A robot's forearm tube is joined to its hollow elbow casting, and no screw may show outside. This part makes the joint. The casting's end face is 0; plus runs into the tube, and x points to the casting's side opening.

- Casting: 69 mm recess, floor at -3 mm. Four M4 × 25 screws come through the floor, their heads leaning 32° toward +x, at x = -2 and 8, y = ±21 mm; they reach 12.5 mm past the floor, measured along the slant midway between each pair.
- Tube: starts at 0.2 mm, 74 mm bore, floor at 8.5 mm, formed by the ends of ribs that leave the middle 52 mm open; six M4 threads on a 59 mm circle at 15° and every 60°.
- One 3 mm dowel on the x axis, at 32 mm radius, clocks both neighbours.
- Wires need a 20 mm way through the middle.
- 125 N m bending; IP54.
- 3,000 a year.

Two sets of screws have to meet in one short plug: one fixes it in the tube on the bench, the other pulls it into the casting. I turn it from 6061 bar, 11.5 mm long, with a 22 mm bore for the wires.

A 68.96 mm pilot centres it in the casting, and a 73.9 mm body centres it in the tube. The tube's screw heads sink into 8 mm counterbores, below the face that meets the casting, and clamp 6.2 mm of metal.

The slanted threads start at small spot faces square to the screws, so the drill doesn't wander. The shortest engagement is about 8 mm, two diameters.

For IP54, a groove in the body takes a 1.5 mm O-ring with 1.15 mm of room, a 23% squeeze. A step at the seam leaves 0.75 mm for a second ring of 1 mm cord, pressed against the casting's face.

CAD program (FreeCAD, mm):

```python
"""Elbow spigot. Bolted into the forearm tube on the bench; the bend's four screws then draw it home"""

import math
import FreeCAD as App
import Part
from FreeCAD import Vector

SEAM = 0.4  # running gap between two links
RECESS = 2  # pilot of an output flange in the next link
LEAD = 0.4
PILOT = 0.05
SLIP = 0.02
UNDERSIZE = 0.01  # of the reamer, where a dowel is to sit fast
CLEARANCE = {2: 2.2, 2.5: 2.9, 3: 3.4, 4: 4.5, 5: 5.5, 6: 6.6, 8: 9}
COUNTERBORE = {2: 4.1, 3: 6.5, 4: 8}  # DIN 974-1; that for M2 is closer, as its hole is


class SMALL:
    # bolt circle of output flange and gear case lugs
    count = 6
    screw_r = 32
    flange_r = 35.5
    dowel = 3


GROOVE_DEEP = 0.75
SPIGOT_R = 37
SPIGOT_L = 8.5
SPIGOT_GROOVE_R = 35.85
SPIGOT_GROOVE_W = 2
SPIGOT_GROOVE_Z = 4
SEAM_CORD = 1
BEND_PILOT = 34.5
BEND_RECESS = 3
BEND_BORE = 11
SLANT = 32
SLANT_X = 3
SLANT_Y = 21
SLANT_PITCH = 8.5
SLANT_ENTRY = 1.5
FORE_SCREW = 4
FORE_SCREW_R = 29.5
FORE_SCREW_AT = 15
THROUGH = 40  # reach of a through hole, each way


def polar(r, angle, z=0):
    return Vector(r * math.cos(math.radians(angle)), r * math.sin(math.radians(angle)), z)


def slope(length, angle):
    return length * math.tan(math.radians(angle))


def broken(corners):
    """Corners (r, z) as they are; (r, z, c) is chamfered by c."""
    points = []
    for i, (r, z, *c) in enumerate(corners):
        for other in (corners[i - 1], corners[(i + 1) % len(corners)]) if c else ():
            share = c[0] / math.dist((r, z), other[:2])
            points.append((r + (other[0] - r) * share, z + (other[1] - z) * share))
        points += [] if c else [(r, z)]
    return points


def section(*corners):
    """Half the section of a round body, through corners (r, z)."""
    points = [Vector(r, 0, z) for r, z in broken(corners)]
    return Part.Face(Part.makePolygon(points + points[:1]))


def ring(r0, r1, z0, z1):
    return section((r0, z0), (r1, z0), (r1, z1), (r0, z1))


def revolved(half):
    return half.revolve(Vector(0, 0, 0), Vector(0, 0, 1), 360)


def cylinder(r, z0, z1, place):
    """Round tool from z0 to z1 along the z of its place."""
    return Part.makeCylinder(r, z1 - z0, Vector(0, 0, z0)).transformed(place.toMatrix())


def pos(x, y, z):
    return App.Placement(Vector(x, y, z), App.Rotation())


def circle_of(r, count, start=0, z=0):
    return [App.Placement(polar(r, start + 360 / count * i, z), App.Rotation(Vector(0, 0, 1), start + 360 / count * i)) for i in range(count)]


SLANT_LEAN = App.Placement(Vector(0, 0, 0), App.Rotation(Vector(0, 1, 0), 180 - SLANT))


def fore_holes(z=0):
    """Along the forearm, with x toward the casting's side opening."""
    return circle_of(FORE_SCREW_R, SMALL.count, FORE_SCREW_AT, z)


def fore_dowel(z=0):
    return pos(SMALL.screw_r, 0, z)


def slant_seats():
    """At the bend's end, one on each side of the wires; their z leans out through the casting's side opening."""
    return [pos(SLANT_X, y, -BEND_RECESS) * SLANT_LEAN for y in (SLANT_Y, -SLANT_Y)]


def slant_threads():
    """Where the screws enter the elbow spigot, each at the floor of a spot face."""
    return [seat * pos(x, 0, -slope(x, SLANT) - SLANT_ENTRY) for seat in slant_seats() for x in (SLANT_PITCH / 2, -SLANT_PITCH / 2)]


SPIGOT_SEAT = RECESS - FORE_SCREW - 0.3
SEAM_ROOM = GROOVE_DEEP * SEAM_CORD


def spigot_body(bore):
    """Contour of what lies in the forearm tube, up to the step for the seam's O-ring; the seam is at z = 0."""
    return [(bore, -SPIGOT_L, LEAD), (SPIGOT_R - PILOT, -SPIGOT_L, LEAD), (SPIGOT_R - PILOT, -SEAM_ROOM), (SMALL.flange_r - PILOT, -SEAM_ROOM)]


def spigot_groove(z):
    return ring(SPIGOT_GROOVE_R, SPIGOT_R, z - SPIGOT_GROOVE_W / 2, z + SPIGOT_GROOVE_W / 2)


def elbow_spigot_section():
    pilot = BEND_PILOT - SLIP
    corners = [(BEND_BORE, BEND_RECESS, LEAD), *spigot_body(BEND_BORE), (SMALL.flange_r - PILOT, -SEAM / 2), (pilot, -SEAM / 2), (pilot, BEND_RECESS, LEAD)]
    return [(r, -z, *c) for r, z, *c in corners]


spigot = revolved(section(*elbow_spigot_section()))
spigot = spigot.cut(revolved(spigot_groove(SPIGOT_GROOVE_Z)))
for place in fore_holes(-SPIGOT_SEAT):
    spigot = spigot.cut(cylinder(CLEARANCE[FORE_SCREW] / 2, -THROUGH, THROUGH, place))
    spigot = spigot.cut(cylinder(COUNTERBORE[FORE_SCREW] / 2, -SPIGOT_L, 0, place))
spigot = spigot.cut(cylinder((SMALL.dowel - UNDERSIZE) / 2, -THROUGH, THROUGH, fore_dowel()))
for place in slant_threads():
    spigot = spigot.cut(cylinder(FORE_SCREW / 2, -THROUGH, THROUGH, place))
    spigot = spigot.cut(cylinder(CLEARANCE[FORE_SCREW] / 2, 0, SPIGOT_L, place))

result = spigot.removeSplitter()
Part.show(result)
```
